People see the wheels of this garden robot first, and its wheel nuts shouldn't show. A cover closes the middle of each wheel and comes off for service. Depths are measured inward from the tyre's outer face, in mm.

- Wheel ring: bore Ø161, with a groove Ø162.2 at 3–4.5 that tapers back to Ø161 at 7
- Shaft end at 1.5; M10 nut from 2.6 to 14, flange Ø22; boss Ø36 from 14.8
- Wheel web at 22, with three windows 120° apart that end at Ø128; some of its red should show
- At most 3 proud of the tyre
- Fitted by hand without screws, removed with a screwdriver
- Sun, rain, knocks against edging stones
- 40,000 a year, black, unpainted

Black ASA keeps its colour in the sun without paint, and one moulding does the whole job.

The edge carries a snap bead 162 mm across. It passes the 161 mm bore with 0.5 mm of squeeze a side, a strain of about 0.6 %, and then lies in the groove with 0.1 mm to spare. A 9 mm notch for the screwdriver goes right through the edge and leaves 2.5 mm between cap and wheel ring. A blade 5.5 mm wide and 1 mm thick gets under the face there, and levers on the ring; in a notch 1 mm deep with a closed floor it would find nothing to lift. The bead's outer shoulder slopes at 45°, because a square one would lock in the groove.

The bead alone neither seats nor keys the cap. The groove tapers off inward, so the cap could sink about 0.8 mm until the shield rests on the shaft, and it could turn until its windows leave those of the web. Three feet on the dish's back, 2.8 mm high, therefore rest on the web; they are ribs 1.2 mm thick, so that they don't mark the face. Against turning, a bar crosses one window, level with the dish's floor, and a tongue under it stands in the web's window with 0.3 mm to spare a side. The tongue reaches 5.5 mm past the web's face: the bead meets the ring 4.5 mm before the cap is home, and by then the tongue must have found its window.

A flat disc would flex and look plain. This one is a dish sunk 17 mm, with a 2.2 mm wall, crossed by three forked spokes that stiffen it. The spokes meet in a shield over the nut. The shaft ends at 1.5 mm, so the shield has to rise: its face stands 1.5 mm proud and its inside clears the shaft by 0.8 mm.

Between the prongs of each spoke a window lines up with one in the web, whose red shows at the outer edge. The core hollows the spokes from behind, which keeps most of the wall even. The ledges at the feet of the spokes and the shield are still solid, 4.2 mm thick, and would leave sink marks; the step round the shield thins to 1.3 mm. The core must rise 2 mm under the ledges, and its own step must move 1 mm toward the middle, before the mould is made.

CAD program (CadQuery, mm):

```python
"""Wheel cap. A dish with three forked spokes. The bead round its edge snaps into the wheel body.
z = 0 is the tyre's outer face and z points outward, so the brief's depths are negative here."""

import math
import cadquery as cq

RING_IN = 80.5
DISH_R, DISH_Z, CAP_WALL, SPOKES = 68, -17, 2.2, 3
SPOKE = [(16.5, 10.6, 0), (53.5, 15.5, 6), (57, 44, 0), (80, 44, 0)]  # the outer edge of a forked spoke, along and across its window, and the corner's radius
WINDOW = [(24, 0, 0), (57.5, 8.5, 7), (61, 36, 0), (80, 36, 0)]
CAP_BOSS_R, CAP_LEDGE, CAP_LEDGE_H = 21.5, 2.5, 2  # the three-sided shield in the middle, and the ledge that frames each sunk panel
BEAD_Z = -3  # the cap's snap
WEB_Z, FOOT_X = -22, -60  # the wheel's web, and where the first of three feet stands on it
KEY_X, KEY_END = 42, -27.5  # the tongue that keeps the windows in line with the web's


def whole(half):
    """A closed outline, anticlockwise, from the points of one side."""
    return [(p[0], -p[1], *p[2:]) for p in half] + [p for p in half[::-1] if p[1]]


def lean(height, degrees):
    """What a drafted wall moves over its height."""
    return height * math.tan(math.radians(degrees))


def moved_in(points, inset):
    """The corners of an anticlockwise polygon, each with its two directions, after its sides have moved inward."""
    flat = [cq.Vector(p[0], p[1]) for p in points]
    for before, here, after in zip(flat[-1:] + flat, flat, flat[1:] + flat[:1]):
        a, b = (here - before).normalized(), (after - here).normalized()
        yield here + cq.Vector(-a.y - b.y, a.x + b.x) * (inset / (1 + a.dot(b))), a, b


def outline(points, z, inset):
    """A level wire: an anticlockwise polygon of (x, y, corner radius), moved inward by inset."""
    corners = []
    for p, (at, a, b) in zip(points, moved_in(points, inset)):
        turn = math.atan2(a.cross(b).z, a.dot(b))
        r = max(p[2] - math.copysign(1, turn) * inset, 0.5) if p[2] else 0
        reach = r * math.tan(abs(turn) / 2)
        corners.append((at - a * reach, at + (b - a).normalized() * (r / math.cos(turn / 2) - r), at + b * reach) if r else (at,))
    start = corners[0][0]
    wire = cq.Workplane("XY", origin=(0, 0, z)).moveTo(start.x, start.y)
    for corner, following in zip(corners, corners[1:] + corners[:1]):
        if len(corner) == 3:
            wire = wire.threePointArc(corner[1], corner[2])
        wire = wire.lineTo(following[0].x, following[0].y)
    return wire.close().val()


def oblong(x, y, length, width, r=0):
    return [(x + i * length / 2, y + j * width / 2, r) for i, j in ((-1, -1), (1, -1), (1, 1), (-1, 1))]


def stacked(points, *levels):
    """A solid through one outline at several (z, inset)."""
    return cq.Workplane(obj=cq.Solid.makeLoft([outline(points, z, inset) for z, inset in levels], True))


def tapered(points, root, tip, draft=1):
    """A drafted block that has its outline at the tip, and widens toward the root."""
    return stacked(points, (root, -lean(abs(tip - root), draft)), (tip, 0))


def turned(points):
    """A body of revolution about the z axis, from its (radius, z) points."""
    return cq.Workplane("XZ").polyline(points).close().revolve(360, (0, 0, 0), (0, 1, 0))


def three(points):
    """An outline in three arms, the first toward +x, from one side of one arm."""
    arm = [(x, -y, r) for x, y, r in points] + points[::-1]
    turns = [(math.cos(math.radians(120 * k)), math.sin(math.radians(120 * k))) for k in range(3)]
    return [(x * c - y * s, x * s + y * c, r) for c, s in turns for x, y, r in arm]


def at_spokes(body):
    """The same body once for each spoke."""
    return body.newObject([body.rotate((0, 0, 0), (0, 0, 1), 360 * k / SPOKES).val() for k in range(SPOKES)])


def window_plan():
    """The opening between the prongs of one spoke."""
    return whole(WINDOW)


def cap_relief(depth):
    """The wheel cap as a solid that is filled in behind, depth under its face."""
    back = DISH_Z - 6 - depth
    dish = turned([(0, back), (0, DISH_Z - depth), (DISH_R + depth * 0.7, DISH_Z - depth), (74 + depth * 0.8, -4 - depth * 0.6), (77 + depth * 0.3, -depth), (RING_IN + 3 + depth, -depth), (RING_IN + 3 + depth, back)])
    star = stacked(three(SPOKE), (DISH_Z - 3, depth - 4), (3, depth + 1.2))
    middle = three([(24, 12, 0)])
    star = star.union(stacked(middle, (DISH_Z - 3, depth - 10), (3, depth + 7)))
    if not depth:
        for plan, foot in ((three(SPOKE), -2.9), (middle, -7)):
            star = star.union(stacked(plan, (DISH_Z - 2, foot - CAP_LEDGE - 2), (DISH_Z + CAP_LEDGE_H, foot - CAP_LEDGE)))
    crown = turned([(0, back), (0, 1.5 - depth), (CAP_BOSS_R - 1, 1.2 - depth), (CAP_BOSS_R, -0.2 - depth), (57, -7 - depth), (76, -10 - depth), (76, back)])
    return dish.union(star.intersect(crown))


def window_cut(depth):
    funnel = stacked(window_plan(), (DISH_Z - 9, 2.2 - depth), (4, -0.9 - depth))
    return funnel.intersect(turned([(0, -30), (DISH_R - 4.5 + depth, -30), (DISH_R + depth * 0.7, DISH_Z), (74 + depth, -4), (74.5 + depth, 6), (0, 6)]))


def cap_windows(depth):
    return at_spokes(window_cut(depth))


back, edge = DISH_Z - CAP_WALL, RING_IN - 0.1
bead = [(edge - 0.3, -5), (edge + 0.55, BEAD_Z - 0.9), (edge + 0.6, BEAD_Z - 0.55), (edge, BEAD_Z + 0.05), (edge, 5)]  # its outer shoulder slopes at 45 degrees, so that it lets go
hollow = cap_relief(CAP_WALL).intersect(turned([(0, back - 1), (edge - 1.6, back - 1), (edge - 1.9, 4), (0, 4)]))
cap = (
    cap_relief(0)
    .intersect(turned([(0, back), (DISH_R + 2.4, back), (77.4, -5), *bead, (0, 5)]))
    .cut(hollow.cut(cap_windows(CAP_WALL)))
    .cut(cap_windows(0))
    .cut(tapered(oblong(-RING_IN, 0, 5, 9), 1, -6))  # notch for prying it off, right through the edge
    .union(at_spokes(tapered(oblong(FOOT_X, 0, 1.2, 12), back + 1, WEB_Z)))  # feet
    .union(tapered(oblong(KEY_X, 0, 1.6, 8.4), back, DISH_Z))  # bar across one window, and its tongue
    .union(tapered(oblong(KEY_X, 0, 1.2, 4.5), back + 1, KEY_END))
)

result = cap
```
